This shaft carries a door motor's turn across a robot to the belt pulley on the far side. The door hangs on a belt at each side, so both must move together.

Positions run inboard from the outer face of the far side plate:
- Ball bearing 8 × 16 × 5, from 0 to 5. Its inner ring needs a stop on the inboard side.
- Pulley hub, bore 8, from 0 to 29 outboard. Its M4 set screw sits 26 outboard.
- Rigid coupling, bore 8, 25 long, centred at 270.7. The motor's shaft fills the far half and ends 0.5 short of the middle. The M4 set screw on this side sits at 264.5.
- Both set screws point the same way.

Torque is limited to 0.45 N m by a slipping hub, at 60 rpm. Belt radius is 15.9. Indoors, not lubricated. Two per robot, 6,000 a year.

Twist matters more than strength, since it lets one side of the door lag. I keep the long middle at 9.525 mm, the bar's own size, and turn down only the ends. At 0.45 N m the whole shaft twists by about 0.15 degrees, which is 0.04 mm at the belt.

The ends are turned to 7.98 mm, to slide into the 8 mm bores. The pulley end is 34.5 mm long, and its shoulder stops the bearing's inner ring. The coupling end is 14 mm long, of which 12 mm enters the coupling. The total of 299.7 mm keeps it clear of the motor's shaft.

Each end has a flat 10 mm long and about 1 mm deep, so the set screws can't slip or raise a burr that jams the bore. Both flats are milled in one set-up, so they lie in line. Stainless 303 turns easily and needs no plating on the fitted ends.

The model, in FreeCAD:

```python
"""Cross shaft. z runs inboard from its pulley end, which lies 29.5 outboard of the far side plate's outer face."""

import FreeCAD as App
import Part
from FreeCAD import Vector

PLATE_T = 4.76
PLATE_X = 162  # outer face of a side plate, from the robot's middle
PLATE_IN = PLATE_X - PLATE_T
PULLEY_X, PULLEY_W, PULLEY_HUB = PLATE_X + 3, 15, 11
SHAFT_D, SHAFT_BAR, SHAFT_FLAT = 8, 9.525, 7
JOURNAL_D = SHAFT_D - 0.02  # slides into bearing, pulley and coupling
BEARING_W = 5
GEARBOX = (58, 40, 33)
MOTOR_BACK_SHAFT = 15

LEAD_IN = 0.5
SHAFT_END_X = PULLEY_X + PULLEY_W + PULLEY_HUB + 0.5
COUPLING_X = PLATE_IN - GEARBOX[2] - MOTOR_BACK_SHAFT - 0.5
SHAFT_L = SHAFT_END_X + COUPLING_X - 0.5
JOURNALS = (SHAFT_END_X - PLATE_X + BEARING_W, 14)  # at the pulley, at the coupling
FLAT_L = 10

r, bar = JOURNAL_D / 2, SHAFT_BAR / 2
shaft = Part.makeCone(r - LEAD_IN, r, LEAD_IN).multiFuse([
    Part.makeCylinder(r, JOURNALS[0] - LEAD_IN, Vector(0, 0, LEAD_IN)),
    Part.makeCylinder(bar, SHAFT_L - JOURNALS[0] - JOURNALS[1], Vector(0, 0, JOURNALS[0])),
    Part.makeCylinder(r, JOURNALS[1] - LEAD_IN, Vector(0, 0, SHAFT_L - JOURNALS[1])),
    Part.makeCone(r, r - LEAD_IN, LEAD_IN, Vector(0, 0, SHAFT_L - LEAD_IN)),
]).removeSplitter()

flat_x = SHAFT_FLAT - SHAFT_D / 2
for z in (0, SHAFT_L - FLAT_L):
    shaft = shaft.cut(Part.makeBox(10 - flat_x, 20, FLAT_L, Vector(flat_x, -10, z)))

result = shaft
Part.show(result)
```
